Bottom shell of a pool cleaning robot, in chlorinated water and sun. Millimetres; x toward the handle, z up from the floor, origin at mid-body.
- Cover: seats at z 65, outline through (-180, ±48), (-27, ±153), (71, ±153), (150, ±80).
- Two latches at x 23 hook under y ±148 to 150 at z 55.5, carrying 80 N together.
- Filter: rests at z 60 on the wall round a 199 x 259 well; its rim, 202.8 x 262.8 inside, drops over that wall.
- Wheels 43 x 16, axles at z 21.5: (130, ±85) on 4 mm axles in 7 mm bushes; (-155, 0), swinging 12° about a 9 mm post at y 23.
- Rollers 20 x 9 at (-28, ±108).
- Flaps 44 x 96: over the intake, z 34; two under the belly, z 15.
- Four wipers, roots 3 x 6 x 40, at (±34, ±63), 38° to x.
- Steel bar 31.75 x 100 x 22.2 at x 62, kept dry.
- Held by 2.9 mm thread-forming screws: keeper plate under the steering axle, at (-164, ±33) and (-125, ±33); roller holders, at (-37, ±92) and (-19, ±92); flap bars, at y 0 and ±36, on x -22.5 from above, on x -31 and -76 from below.
- Clip-on accessory: front bracket 56 wide, z 46 to 60.
- 60,000 yearly; press limit 500 t.

One tray has to hold water, debris and every wheel, so I mould it in one piece. Its 0.080 m² at 40 MPa needs about 325 tonnes, inside the press limit. ASA stands the sun. Walls are 2.5 mm.

Each rear wheel sits in a forked housing. A 4.6 mm keyhole lets wheel and 4 mm axle in from below; the 7 mm bushes, pushed in from the sides, then can't drop through it. Side pins in the mould core their holes.

At each latch a ledge ends in a 2 mm lip for the hooks. Its top falls at 45°, so a hanging latch swings out as the cover comes down. A wall round the debris well rises to z 60 and carries the filter.

The intake is 26 x 90 mm and rises as a chimney to the flap, with two ribs across it that support the flap when shut. Slots 4 mm wide over the other flaps drain the tray. The steel bar gets a walled pocket, ready for a welded lid.

The part in FreeCAD (millimetres):

```python
"""Base."""

import math
import FreeCAD as App
import Part
from FreeCAD import Vector

WALL = 2.5
RIB = 1.6  # at its tip
DRAFT = 1
RIB_DRAFT = 0.6
BOSS_D = 6.2
PILOT_D = 2.3
LEAD_IN = 0.4
BELLY_Z, WAIST_Z, RIM_Z = 15, 46, 65
FRONT_X, HALF_WIDTH = -180, 153
FRONT_CORNER, FRONT_SHOULDER = (FRONT_X, 48, 18), (-27, HALF_WIDTH, 7)
REAR_SHOULDER, REAR_CORNER, REAR_END = (71, HALF_WIDTH, 7), (150, 80, 14), (156, 0, 300)
BASE_PLAN = [FRONT_CORNER, FRONT_SHOULDER, REAR_SHOULDER, REAR_CORNER, REAR_END]
BASE_EDGE_R, BELLY_EDGE_R, SCOOP_R = 4, 2.5, 6
SIDE_CHAMFER_Z = 44
SCOOP_Z, SCOOP_SLOPE = 43, 44  # the sides are cut away so that the robot can leave the floor's edge
REAR_SCOOP_X, FRONT_SCOOP_X = 99, -62
TUNNEL = [(156, 45.5), (137, 36), (85, BELLY_Z)]  # x, z of the belly between the rear wheels
BRACKET_W, BRACKET_OUT, BRACKET_H = 56, 13, 14
BRACKET_SLOTS = [(-16.5, 16), (0, 11), (16.5, 16)]  # y, width
LOCATOR_PLACES = [(FRONT_CORNER, FRONT_SHOULDER, 0.2), (FRONT_CORNER, FRONT_SHOULDER, 0.62), (REAR_SHOULDER, REAR_CORNER, 0.36)]  # ribs that locate the cover
LOCATOR_H, LOCATOR_L = 4.5, 10
WHEEL_D = 43
AXLE_Z = WHEEL_D / 2
AXLE_D = 4
RUN_PLAY = 0.25
REAR_AXLE_X, TRACK_Y = 130, 85
FORK_X, FORK_W, FORK_NOSE_R = (82, 147.5), 42, 9
FORK_SHOULDER = [(0, 0), (2, 0.7), (4, 2.6), (7, 7), (10.5, 13)]  # rise over the waist, inset
WELL_ROOF = (5.5, 50)  # rise, lean
PROW_X, PROW_W, PROW_NOSE_R = (-178, -112), 82, 9  # the steering wheel's housing
WELL_X, WELL_W = (105.5, 144), 33.4
FORK_SLOT_W, FORK_SLOT_Z = 27, 41
BUSH_D = 7
KEYHOLE_W = 4.6
ROLLER_D, ROLLER_W = 20, 9
ROLLER_X, ROLLER_Y = -28, 108
SMALL_PIN_D = 3
ROLLER_Z = BELLY_Z - SMALL_PIN_D / 2 - 0.05
HOLDER_SCREWS = [(-9, -16), (9, -16)]  # from the roller, inboard
STEER_X = -155
STEER_PIVOT_Y = 23
STEER_END_Y = -33
PIVOT_D, PIVOT_Z = 9, (BELLY_Z + 0.2, 30)
STEER_WELL_X, STEER_WELL_W = -123, 30
STEER_STEPS = [(6, -20), (12, -27)]  # swing angle, and y of the hole for the pin that stops the axle there; both holes are in the keeper plate
PATH_PIN_D = 4
PATH_HOLES = [(STEER_X + (STEER_PIVOT_Y - y) * math.tan(math.radians(a)) + (AXLE_D + PATH_PIN_D + 0.1) / 2 / math.cos(math.radians(a)), y) for a, y in STEER_STEPS]
KEEPER_SCREWS = [(x, y) for x in (-164, -125) for y in (-33, 33)]
MOUTH_L, MOUTH_W, MOUTH_Z, CHIMNEY_Z = 26, 90, 10, 34
MOUTH_RIBS_Y, MOUTH_RIB_H = (-15, 15), 6  # they carry the shut flap when the robot is lifted out full
FLAP_SCREWS_Y = (-36, 0, 36)
MOUTH_BAR_X, DRAIN_BARS_X = -22.5, (-31, -76)
WELL_DRAIN, TRAY_DRAIN = (-52, 24), (-107, 9)  # x and length of the slots under the debris and on the filter's clean side
DRAIN_W, DRAIN_PITCH, DRAIN_SLOTS = 4, 6, 14  # a full robot runs empty in about 13 s
WEEP_HOLES, WEEP_D = [(105, -40), (105, 40)], 4  # they drain the tray between the rear wheels
SQUEEGEE_AT, SQUEEGEE_ANGLE, SQUEEGEE_L = (34, 63), 38, 40
SQUEEGEE_ROOT = (3, 6)
BALLAST, BALLAST_X = (31.75, 100, 22.225), 62  # it sinks the robot, and lies toward the two rear wheels
BALLAST_PLAY = 0.25
LID_STEP = 1
FILTER_PLAN = [(-95, 73, 44), (-38, 125, 44), (38, 125, 44), (95, 73, 44)]
FILTER_SEAT_Z = 60
NOSE_X = 210
LATCH_X = 23
LATCH_W = 76
LATCH_PLAY = 1
NOTCH_Y = 143
DISH_R, DISH_Z, DISH_LEAN = 45, 52, 13  # room for a finger under the latch
LEDGE_W, LEDGE_FALL, LIP_Y, LIP_Z = 60, 45, (148, 150), 55.5
FAR = 500


def slope(degrees):
    return math.tan(math.radians(degrees))


def whole(half):
    """A plan from its +y half."""
    return half + [(x, -y, r) for x, y, r in reversed(half) if y]


def oblong(x0, x1, y0, y1, r=0):
    return [(x0, y0, r), (x1, y0, r), (x1, y1, r), (x0, y1, r)]


def outline(plan, inset=0, z=0):
    """The face of a plan, set in on all sides, at a height."""
    points = [Vector(x, y, z) for x, y, _ in plan]
    hand = math.copysign(1, sum(a.cross(b).z for a, b in zip(points, points[1:] + points[:1])))
    corners = []
    for k, point in enumerate(points):
        a = (point - points[k - 1]).normalize()
        b = (points[(k + 1) % len(points)] - point).normalize()
        point = point + Vector(0, 0, hand).cross(a + b) * (inset / (1 + a.dot(b)))
        radius = plan[k][2] and max(plan[k][2] - math.copysign(1, hand * a.cross(b).z) * inset, 0.6)
        turn = a.getAngle(b) / 2
        reach = radius * math.tan(turn)
        start, end = point - a * reach, point + b * reach
        chord = (start + end) * 0.5
        middle = chord + (point - chord) * (math.cos(turn) / (1 + math.cos(turn)))
        corners.append((start, middle, end))
    edges = []
    for (start, middle, end), (following, _, _) in zip(corners, corners[1:] + corners[:1]):
        if (end - start).Length > 1e-6:
            edges.append(Part.Arc(start, middle, end).toShape())
        if (following - end).Length > 1e-6:
            edges.append(Part.LineSegment(end, following).toShape())
    return Part.Face(Part.Wire(edges))


def lofted(faces, ruled=True):
    return Part.makeLoft([face.OuterWire for face in faces], True, ruled, False, 8)


def prism(plan, z0, z1, inset=0, draft=0):
    """A plan raised from z0 to z1, narrowing on the way by the draft."""
    face = outline(plan, inset, z0)
    if draft:
        return lofted([face, outline(plan, inset + abs(z1 - z0) * slope(draft), z1)])
    return face.extrude(Vector(0, 0, z1 - z0))


def peg(x, y, root, tip, d, draft=RIB_DRAFT):
    """A boss or core pin along z, of diameter d at its tip."""
    length = abs(tip - root)
    return Part.makeCone(d / 2 + length * slope(draft), d / 2, length, Vector(x, y, root), Vector(0, 0, math.copysign(1, tip - root)))


def rib(a, b, root, tip, thick=RIB):
    """A rib along z between two points, of that thickness at its tip."""
    a, b = Vector(*a), Vector(*b)
    side = Vector(0, 0, 1).cross(b - a).normalize() * (thick / 2)
    return prism([(p.x, p.y, 0) for p in (a + side, b + side, b - side, a - side)], tip, root, draft=-RIB_DRAFT)


def beyond(point, normal, inset=0):
    """All that lies past a plane, which is set back by inset."""
    normal = Vector(normal).normalize()
    plane = Part.Plane(Vector(point) - normal * inset, normal)
    return plane.toShape(-FAR, FAR, -FAR, FAR).extrude(normal * FAR)


def above(z):
    return beyond((0, 0, z), (0, 0, 1))


def below(z):
    return beyond((0, 0, z), (0, 0, -1))


def new_edges(form, cutter, cut, between):
    """The edges where a cutter's faces meet the form's, between two heights."""
    old = Part.Compound(form.Edges + cutter.Edges)
    found = []
    for edge in cut.Edges:
        middle = edge.valueAt((edge.FirstParameter + edge.LastParameter) / 2)
        if between[0] <= middle.z <= between[1] and Part.Vertex(middle).distToShape(old)[0] > 1e-4:
            found.append(edge)
    return found


def cut_blended(form, cutters, radius, between=(-FAR, FAR)):
    """A form less its cutters, with a blend on the new edges that lie between two heights."""
    for cutter in cutters:
        cut = form.cut(cutter)
        form = cut.makeFillet(radius, new_edges(form, cutter, cut, between)) if radius else cut
    return form


def pair(shape):
    """A feature on the +y side and its image."""
    return [shape, shape.mirror(Vector(0, 0, 0), Vector(0, 1, 0))]


def facing(a, b, rise=0):
    """The outward normal of the +y wall from corner a to corner b, tipped up by an angle."""
    flat = Vector(a[1] - b[1], b[0] - a[0], 0).normalize()
    return flat * math.cos(math.radians(rise)) + Vector(0, 0, math.sin(math.radians(rise)))


def on_wall(a, b, part, inset):
    point = Vector(*a[:2]) * (1 - part) + Vector(*b[:2]) * part - facing(a, b) * inset
    return point.x, point.y


def pilot(x, y, mouth, bottom):
    """The hole for a thread-forming screw, with its lead-in."""
    way = math.copysign(1, bottom - mouth)
    return peg(x, y, bottom, mouth, PILOT_D, -RIB_DRAFT).fuse(peg(x, y, mouth, mouth + way * (LEAD_IN + 0.1), PILOT_D - 0.2, 45))


SQUEEGEE_PLACES = [App.Placement(Vector(sx * SQUEEGEE_AT[0], sy * SQUEEGEE_AT[1], BELLY_Z), App.Rotation(Vector(0, 0, 1), sx * sy * SQUEEGEE_ANGLE)) for sx in (-1, 1) for sy in (-1, 1)]
HOLDER_HOLES = [(ROLLER_X + x, s * (ROLLER_Y + y)) for x, y in HOLDER_SCREWS for s in (-1, 1)]
TRAY_Z = BELLY_Z + WALL
BALLAST_PLACE = Vector(BALLAST_X, 0, TRAY_Z)


def bar_plan(bar):
    """The room for a ballast bar."""
    x, y = (size / 2 + BALLAST_PLAY for size in bar[:2])
    return oblong(-x, x, -y, y, 0.6)


def pocket_top(bar):
    return bar[2] + LID_STEP + 0.1


def ballast_pocket(bar):
    """The wall round a ballast bar that stands on z = 0."""
    top = pocket_top(bar)
    return prism(bar_plan(bar), top, -1, -RIB - top * slope(RIB_DRAFT), -RIB_DRAFT).cut(prism(bar_plan(bar), -1, top, draft=-RIB_DRAFT))


def latch_notch(inset):
    """The recess for a latch in the base's +y side."""
    half = LATCH_W / 2 + LATCH_PLAY
    notch = prism(oblong(LATCH_X - half, LATCH_X + half, NOTCH_Y, NOTCH_Y + 40), RIM_Z + 2, BELLY_Z, -inset, -DRAFT)
    return notch.fuse(peg(LATCH_X, NOTCH_Y + DISH_R, BELLY_Z, DISH_Z, 2 * (DISH_R + inset), DISH_LEAN))


def over_ledge(depth):
    """All that lies over the slanted top of the +y ledge, set in by a depth. The slant swings a hanging latch out as the cover comes down."""
    return beyond((0, NOTCH_Y + 0.3, RIM_Z), (0, slope(LEDGE_FALL), 1), depth)


def scoop(side, end, inset):
    """A hollow in the hull between two slanted planes."""
    wedge = beyond(*side, inset).common(beyond(*end, inset))
    middle = Part.Vertex(Vector(0, 0, SCOOP_Z))
    edge = min(wedge.Edges, key=lambda e: e.distToShape(middle)[0])
    return pair(wedge.makeFillet(SCOOP_R + inset, [edge]))


def hull(inset):
    """The base's faceted hull; with an inset, the room in it."""
    foot, plan = BELLY_Z - 8, whole(BASE_PLAN)
    if inset:
        blank = prism(plan, RIM_Z + 1, foot, inset, DRAFT)
    else:
        blank = lofted([outline(plan, abs(z - WAIST_Z) * slope(a), z) for z, a in ((foot, 1.5), (WAIST_Z, 0), (RIM_Z, 0.75))])
    rear = scoop(((*REAR_SHOULDER[:2], SCOOP_Z), facing(REAR_SHOULDER, REAR_CORNER, -SCOOP_SLOPE)), ((REAR_SCOOP_X, 0, SCOOP_Z), (1, 0, -1.15)), inset)
    front = scoop(((*FRONT_SHOULDER[:2], SCOOP_Z), facing(FRONT_CORNER, FRONT_SHOULDER, -SCOOP_SLOPE)), ((FRONT_SCOOP_X, 0, SCOOP_Z), (-1, 0, -0.6)), inset)
    blank = cut_blended(blank, pair(beyond((0, HALF_WIDTH, SIDE_CHAMFER_Z), (0, 1, -1.04), inset)), 0 if inset else BASE_EDGE_R, (foot + 1, RIM_Z))
    form = cut_blended(blank, rear + front, 0 if inset else BASE_EDGE_R - 0.5, (foot + 1, RIM_Z))
    form = form.cut(below(BELLY_Z + inset))
    if not inset:
        bottom = min(form.Faces, key=lambda f: f.CenterOfMass.z)
        form = form.makeFillet(BELLY_EDGE_R, bottom.Edges)
    return form


def fork(inset):
    """The housing of the +y rear wheel."""
    sides = *FORK_X, TRACK_Y - FORK_W / 2, TRACK_Y + FORK_W / 2
    form = prism(oblong(*sides, 4), WAIST_Z, BELLY_Z + inset, inset, DRAFT)
    if not inset:
        form = form.fuse(lofted([outline(oblong(*sides, 4 + 1.2 * step), step, WAIST_Z + rise) for rise, step in FORK_SHOULDER], False))
        x, z = FORK_X[1] - FORK_NOSE_R, BELLY_Z + FORK_NOSE_R
        nose = Part.makeBox(2 * FORK_NOSE_R, 2 * FAR, 2 * FORK_NOSE_R, Vector(x, -FAR, z - 2 * FORK_NOSE_R))
        nose = nose.cut(Part.makeCylinder(FORK_NOSE_R + 0.2, 2 * FAR + 2, Vector(x, -FAR - 1, z), Vector(0, 1, 0)))
        form = form.cut(nose)
    return form


def prow(inset):
    """The housing of the steering wheel."""
    form = prism(oblong(*PROW_X, -PROW_W / 2, PROW_W / 2, 12), WAIST_Z - 1, BELLY_Z + inset, inset, DRAFT)
    return form.makeFillet(PROW_NOSE_R - 3 - inset, [e for e in form.Edges if e.CenterOfMass.z < BELLY_Z + inset + 0.1])


def pocket(plan, top, inset):
    """A pocket in the belly; with an inset, its wall as well."""
    return prism(plan, top + inset, BELLY_Z - 2, -inset, -DRAFT)


def base_form(inset):
    """The base's outside; with an inset, the room in it."""
    half = TRACK_Y - FORK_W / 2 + 0.5
    (x0, z0), (x1, z1), (x2, z2) = TUNNEL
    tunnel = prism(oblong(0, NOSE_X, -half, half), RIM_Z, 0, -inset, -DRAFT)
    form = hull(inset)
    form = form.cut(tunnel.common(beyond((x0, 0, z0), (z0 - z1, 0, x1 - x0), inset)))
    form = form.cut(tunnel.common(beyond((x1, 0, z1), (z1 - z2, 0, x2 - x1), inset)))
    form = form.fuse([*pair(fork(inset)), prow(inset)])
    form = form.cut(pair(latch_notch(inset)))
    well = oblong(*WELL_X, TRACK_Y - WELL_W / 2, TRACK_Y + WELL_W / 2, 1)
    roof = prism(well, WAIST_Z + 0.4 * inset, WAIST_Z + WELL_ROOF[0] + inset, -inset, WELL_ROOF[1])
    form = form.cut(pair(pocket(well, WAIST_Z - 0.6 * inset, inset).fuse(roof)))
    if inset:  # walls the fork's slot off from the tray
        form = form.cut(pair(pocket(oblong(WELL_X[1] - 6, NOSE_X, TRACK_Y - WELL_W / 2 + 0.2, TRACK_Y + FORK_SLOT_W / 2), FORK_SLOT_Z + 0.3, inset)))
    form = form.cut(pocket(oblong(FRONT_X - 10, STEER_WELL_X, -STEER_WELL_W / 2, STEER_WELL_W / 2, 3), WAIST_Z, inset))
    half = AXLE_D / 2 + 0.15
    form = form.cut(pocket(oblong(STEER_X - half - 0.4, STEER_X + half + 2, 0, STEER_PIVOT_Y, 1), AXLE_Z + half + 0.5, inset))
    form = form.cut(pocket(oblong(STEER_X - half, PATH_HOLES[-1][0] + 6, STEER_END_Y - 0.8, 0, 0.7), AXLE_Z + AXLE_D / 2 + 0.1, inset))
    half = ROLLER_D / 2 + 1.2
    return form.cut(pair(pocket(oblong(ROLLER_X - half, ROLLER_X + half, ROLLER_Y - ROLLER_W / 2 - 0.8, ROLLER_Y + ROLLER_W / 2 + 0.8, 1), ROLLER_Z + half, inset)))


def mouth(grow, top=CHIMNEY_Z):
    return prism(oblong(-MOUTH_L / 2, MOUTH_L / 2, -MOUTH_W / 2, MOUTH_W / 2, 4), top, MOUTH_Z - 1, -grow, -DRAFT)


def drain_slot(x, y, length):
    """A slot along x through the belly."""
    r = DRAIN_W / 2
    x0, x1 = x - length / 2 + r, x + length / 2 - r
    a, b = Vector(x0, y - r, BELLY_Z), Vector(x1, y - r, BELLY_Z)
    c, d = Vector(x1, y + r, BELLY_Z), Vector(x0, y + r, BELLY_Z)
    edges = [
        Part.LineSegment(a, b).toShape(),
        Part.Arc(b, Vector(x1 + r, y, BELLY_Z), c).toShape(),
        Part.LineSegment(c, d).toShape(),
        Part.Arc(d, Vector(x0 - r, y, BELLY_Z), a).toShape(),
    ]
    return Part.Face(Part.Wire(edges)).extrude(Vector(0, 0, WALL))


socket = oblong(-SQUEEGEE_L / 2 - 0.2, SQUEEGEE_L / 2 + 0.2, 0.2 - SQUEEGEE_ROOT[0] / 2, SQUEEGEE_ROOT[0] / 2 - 0.2)
from_below = HOLDER_HOLES + KEEPER_SCREWS + [(x, y) for x in DRAIN_BARS_X for y in FLAP_SCREWS_Y]

# all that stands in the tray
inside = prism(whole(FILTER_PLAN), FILTER_SEAT_Z, BELLY_Z, -6, -RIB_DRAFT)  # wall of the debris well
inside = inside.cut(prism(whole(FILTER_PLAN), FILTER_SEAT_Z, BELLY_Z, -6 + RIB, RIB_DRAFT))
inside = inside.fuse(mouth(WALL - 0.3))
inside = inside.fuse(rib((MOUTH_BAR_X, FLAP_SCREWS_Y[0]), (MOUTH_BAR_X, FLAP_SCREWS_Y[-1]), BELLY_Z, CHIMNEY_Z))
inside = inside.fuse([peg(MOUTH_BAR_X, y, BELLY_Z, CHIMNEY_Z, BOSS_D) for y in FLAP_SCREWS_Y])
inside = inside.fuse([peg(x, y, BELLY_Z, BELLY_Z + 10.5, BOSS_D) for x, y in from_below])
inside = inside.fuse(peg(STEER_X, STEER_PIVOT_Y, BELLY_Z, PIVOT_Z[1] + WALL, PIVOT_D + 2 * WALL - 0.4))
inside = inside.fuse([prism(socket, SQUEEGEE_ROOT[1] + 2, 0, -2, -DRAFT).transformed(place.toMatrix()) for place in SQUEEGEE_PLACES])
for a, b, part in LOCATOR_PLACES:
    inside = inside.fuse(pair(rib(on_wall(a, b, part, 0), on_wall(a, b, part, LOCATOR_L), BELLY_Z, RIM_Z + LOCATOR_H)))
clear_of_cover = prism(whole(BASE_PLAN), RIM_Z, RIM_Z + LOCATOR_H, WALL + 0.4, 10)
inside = inside.common(base_form(WALL / 2).cut(above(RIM_Z)).fuse(clear_of_cover))

base = base_form(0)
base = base.fuse(prism(oblong(FRONT_X - BRACKET_OUT, FRONT_X + 2, -BRACKET_W / 2, BRACKET_W / 2, 3), WAIST_Z, WAIST_Z + BRACKET_H, draft=DRAFT))  # bracket for a clip-on accessory
for y, width in BRACKET_SLOTS:
    base = base.cut(prism(oblong(FRONT_X - BRACKET_OUT + 3, FRONT_X - 0.4, y - width / 2, y + width / 2, 1), WAIST_Z + BRACKET_H, WAIST_Z, draft=DRAFT))
ledge = prism(oblong(LATCH_X - LEDGE_W / 2, LATCH_X + LEDGE_W / 2, NOTCH_Y - 1.5, LIP_Y[1] + 0.15), RIM_Z, LIP_Z, draft=DRAFT)
groove = prism(oblong(LATCH_X - LEDGE_W / 2 + 2, LATCH_X + LEDGE_W / 2 - 2, NOTCH_Y - 0.25, LIP_Y[0]), LIP_Z, RIM_Z - WALL, draft=DRAFT)
base = base.fuse(pair(ledge.cut(over_ledge(0)).cut(groove.cut(over_ledge(2)))))
base = base.cut(base_form(WALL))
base = base.fuse(inside)
base = base.fuse(prism(oblong(-MOUTH_L / 2, MOUTH_L / 2, -MOUTH_W / 2, MOUTH_W / 2, 4), BELLY_Z + 1, MOUTH_Z, -WALL, DRAFT))  # lip of the mouth
base = base.cut(mouth(0))
base = base.fuse([rib((-MOUTH_L / 2 - 1, y), (MOUTH_L / 2 + 1, y), CHIMNEY_Z, CHIMNEY_Z - MOUTH_RIB_H) for y in MOUTH_RIBS_Y])
slot = oblong(WELL_X[1] - 12, FORK_X[1] + 8, TRACK_Y - FORK_SLOT_W / 2, TRACK_Y + FORK_SLOT_W / 2)
base = base.cut(pair(prism(slot, FORK_SLOT_Z, BELLY_Z - 1, draft=-DRAFT)))
base = base.cut(pair(Part.makeCylinder((BUSH_D + 0.1) / 2, FORK_W + 2, Vector(REAR_AXLE_X, TRACK_Y - FORK_W / 2 - 1, AXLE_Z), Vector(0, 1, 0))))
keyhole = oblong(REAR_AXLE_X - KEYHOLE_W / 2, REAR_AXLE_X + KEYHOLE_W / 2, TRACK_Y - FORK_W / 2 - 1, TRACK_Y + FORK_W / 2 + 1)
base = base.cut(pair(prism(keyhole, AXLE_Z, BELLY_Z - 1, draft=-DRAFT)))
base = base.cut(peg(STEER_X, STEER_PIVOT_Y, BELLY_Z, PIVOT_Z[1] + 0.1, PIVOT_D + RUN_PLAY))
base = base.cut([pilot(x, y, BELLY_Z, BELLY_Z + 8.5) for x, y in from_below])
base = base.cut([pilot(MOUTH_BAR_X, y, CHIMNEY_Z, TRAY_Z + 1) for y in FLAP_SCREWS_Y])
base = base.fuse(ballast_pocket(BALLAST).translated(BALLAST_PLACE))
base = base.cut([prism(socket, SQUEEGEE_ROOT[1], 0, draft=-RIB_DRAFT).transformed(place.toMatrix()) for place in SQUEEGEE_PLACES])
base = base.cut([Part.makeCylinder(WEEP_D / 2, CHIMNEY_Z - BELLY_Z, Vector(x, y, BELLY_Z)) for x, y in WEEP_HOLES])
# drain slots
base = base.cut([drain_slot(x, (k - (DRAIN_SLOTS - 1) / 2) * DRAIN_PITCH, length) for x, length in (WELL_DRAIN, TRAY_DRAIN) for k in range(DRAIN_SLOTS)])

result = base.removeSplitter()
Part.show(result)
```
